Battery, electronics and drive motors of a pool robot stay dry in one container, at 2.5 m depth (0.025 N/mm²). Design its lower part; 40,000 a year.

Datum: pool floor, midway between the axles; x to the tail, z up.
- Battery: 139.5 × 138 × 35.6 mm, 1.6 kg, centred on x 128. It mustn't shift in a drop. A tray over it is screwed down at x 90 and 166, y ±80, z 39.
- Two 42 mm gearmotors go in from outside at x 114, z 88.5, with faces at y ±124. Each has a plate with four 3.5 mm screws on a 61 mm circle, and a 42 × 2.5 O-ring.
- The lid meets it at z 132, with a lip 143.4 × 197.4 mm inside and a 3.5 mm O-ring. Its sixteen 3.5 mm screws are at x 82, 146 and 188, y ±112.5, and at x 42.5 and 213.5, y 0, ±43 and ±86.
- Hull floor: z 23.5, with 4.2 mm screws from below at x 70 and 186, y ±84.
- A reed switch lies on the floor near x 121, y 82.

A lithium battery asks for a flame-retardant plastic and the water for a stiff one, so the box is PC-ABS V0, injection moulded with 4 mm walls. The floor is the largest plate, 140 × 194 mm: about 0.43 × 0.025 × 140² / 4² = 13 MPa at full depth.

The room is 144 × 198 mm at the rim, which the lid's lip fits, and narrows by 1° downward. A flange carries the O-ring's groove, 2.73 mm deep, so the cord is squeezed 22%. It lies inside all sixteen screws, and no screw hole leads into the dry room.

Each gearmotor slides into a tube 24 mm long, formed by a side slide. The bore narrows inward and centres the motor at the wall. A recess 1.95 mm deep at the mouth takes the motor's O-ring.

Ribs on the floor hold the battery endwise, and bosses take the tray that clamps it. Two small ribs cradle the reed switch. The feet's screw holes end blind in bosses on the floor, so they don't open the dry room.

The part in CadQuery (millimetres):

```python
"""Sealed box."""

from math import radians, tan
import cadquery as cq

FRAME_WALL = 3.5  # chassis
DRAFT, RIB_DRAFT = 1, 0.6
PILOT = {2.9: 2.3, 3.5: 2.8, 4.2: 3.3}  # holes for tapping screws
AXLE_X, AXLE_Z = 159, 88.5
MODULE = 1.5
HUB_TEETH = 45
PINION_TEETH = 15
MESH = MODULE * (HUB_TEETH + PINION_TEETH) / 2
MOTOR_X = AXLE_X - MESH
FLOOR_Z = 20
MAGNET_X = 128
MAGNET_Y = 82
REED_X = MAGNET_X - 7  # a reed switch is dead to a pole that faces its middle
BOX_X, BOX_L, BOX_W, BOX_R, BOX_WALL = 128, 144, 198, 12, 4
BOX_FOOT = 24.5
BOX_RIM = 132
BOX_FLANGE, BOX_SEAL, BOX_CORD = 18, 4.8, 3.5
BOX_SCREWS = [(x, y) for x in (MOTOR_X - 32, MOTOR_X + 32, 188) for y in (-112.5, 112.5)] + [(x, 43 * k) for x in (42.5, 213.5) for k in range(-2, 3)]
BOX_FEET = [(x, y) for x in (70, 186) for y in (-84, 84)]
CELL_D = 18.6  # the largest 18650, with its share of the sleeve
PACK_L = 7.5 * CELL_D
TRAY_FOOT = 39
TRAY_SCREWS = [(x, y) for x in (90, 166) for y in (-80, 80)]
DRIVE_Y = 124
MOTOR_D = 42
SEAT_D, SEAT_CORD, SEAT_RECESS = 51.6, 2.5, 1.95  # O-ring 42 x 2.5
GLAND_CIRCLE = 61
SIDES = (-1, 1)
UP = (0, 0, 1)
DOWN = (0, 0, -1)
BACK = (1, 0, 0)


def slope(angle):
    return tan(radians(angle))


def level(z, points):
    """A horizontal workplane at z, with points on it."""
    return cq.Workplane("XY", origin=(0, 0, z)).pushPoints(points)


def pegs(at, way, d, length, draft=DRAFT):
    """Bosses or core pins at the workplane's points: d across at the root, and narrower along their way."""
    cone = cq.Solid.makeCone(d / 2, d / 2 - length * slope(draft), length, cq.Vector(0, 0, 0), cq.Vector(*way))
    return at.eachpoint(lambda loc: cone.moved(loc), True)


def pilots(at, way, screw, depth):
    """The holes for tapping screws, with their lead-in."""
    return pegs(at, way, PILOT[screw] + 0.1, depth, RIB_DRAFT).add(pegs(at, way, PILOT[screw] + 1, 0.8, 35))


def frame(length, width, r, lift=0):
    sketch = cq.Sketch().rect(length, width)
    if r:
        sketch = sketch.vertices().fillet(r).reset()
    return sketch.moved(cq.Location(cq.Vector(0, 0, lift)))


def pads(at, way, length, width, height, r=0, draft=DRAFT):
    """Drafted ribs, pockets or boxes at the workplane's points: length x width at the root, the length along x."""
    less = 2 * height * slope(draft)
    body = (
        cq.Workplane(cq.Plane((0, 0, 0), BACK, way))
        .placeSketch(frame(length, width, r), frame(length - less, width - less, r and r - less / 2, height))
        .loft(ruled=True, combine=False)
        .val()
    )
    return at.eachpoint(lambda loc: body.moved(loc), True)


DRIVE_SEAT_L = DRIVE_Y - BOX_W / 2 - 1


def box_level(z, height, more, draft=DRAFT):
    """The box's outline, grown by more, as a body down from z."""
    return pads(level(z, [(BOX_X, 0)]), DOWN, BOX_L + 2 * more, BOX_W + 2 * more, height, BOX_R + more, draft)


floor, flange = BOX_FOOT + BOX_WALL, BOX_RIM - 3

box = box_level(BOX_RIM, BOX_RIM - BOX_FOOT, BOX_WALL).faces("<Z").edges().fillet(1.5 * BOX_WALL)
box = (
    box.union(box_level(BOX_RIM, 3, BOX_FLANGE))
    .union(box_level(flange, 3.4, BOX_FLANGE - 0.5, draft=77))
    .edges()
    .filter(lambda e: flange - 4 < e.Center().z < flange - 2.5)
    .fillet(BOX_WALL / 2)
)
box = box.union(pegs(level(flange + 1, BOX_SCREWS), DOWN, 7.6, 9.4)).union(
    pegs(level(floor, BOX_FEET), DOWN, 12, floor - FLOOR_Z - FRAME_WALL)
)

# A tube that a motor slides into, with a recess for its O-ring and four bosses for its plate
for s in SIDES:
    plane = cq.Plane((MOTOR_X, s * DRIVE_Y, AXLE_Z), (-s, 0, 0), (0, s, 0))
    centre = cq.Workplane(plane).pushPoints([(0, 0)])
    ties = cq.Workplane(plane).polarArray((SEAT_D + GLAND_CIRCLE) / 4 - 1, 45, 360, 4)
    ears = cq.Workplane(plane).polarArray(GLAND_CIRCLE / 2, 45, 360, 4)
    box = (
        box.union(
            pegs(centre, DOWN, SEAT_D, DRIVE_SEAT_L, -RIB_DRAFT)
            .add(pads(ties, DOWN, 4, 4, DRIVE_SEAT_L, draft=-RIB_DRAFT))
            .add(pegs(ears, DOWN, 7.4, DRIVE_SEAT_L, -RIB_DRAFT))
        )
        # It narrows inward, and centres the gearmotor at the box's wall.
        .cut(pegs(centre, DOWN, MOTOR_D + 0.85, DRIVE_SEAT_L + 3, RIB_DRAFT))
        .cut(pegs(centre, DOWN, MOTOR_D + 2.5 * SEAT_CORD, SEAT_RECESS))
        .cut(pilots(ears, DOWN, 3.5, DRIVE_SEAT_L - 4))
    )

box = box.cut(box_level(BOX_RIM, BOX_RIM - floor, 0).faces("<Z").edges().fillet(BOX_WALL / 2))

cradle = [(REED_X, MAGNET_Y + s * 3.45) for s in SIDES]
stops = [(BOX_X + s * (PACK_L / 2 + 2.1), y) for s in SIDES for y in (-40, 40)]
box = (
    box.union(pegs(level(floor - 1, BOX_FEET), UP, 8.8, 9.5))
    .union(pegs(level(floor - 1, TRAY_SCREWS), UP, 7.6, TRAY_FOOT + 1 - floor))
    .union(pads(level(floor - 1, cradle), UP, 16, 1.8, 5))  # cradle for the reed switch
    .union(pads(level(floor - 1, stops), UP, 4, 2.6, 33, draft=RIB_DRAFT))  # and for the battery, with 0.6 of play at its largest
)

groove = box_level(BOX_RIM, 0.78 * BOX_CORD, BOX_SEAL + 2.3).cut(box_level(BOX_RIM, 4, BOX_SEAL - 2.3, -DRAFT))
result = (
    box.cut(groove)
    .cut(pilots(level(BOX_RIM, BOX_SCREWS), DOWN, 3.5, 10.3))
    .cut(pilots(level(FLOOR_Z + FRAME_WALL, BOX_FEET), UP, 4.2, 11.5))
    .cut(pilots(level(TRAY_FOOT, TRAY_SCREWS), DOWN, 3.5, 11.3))
)
```
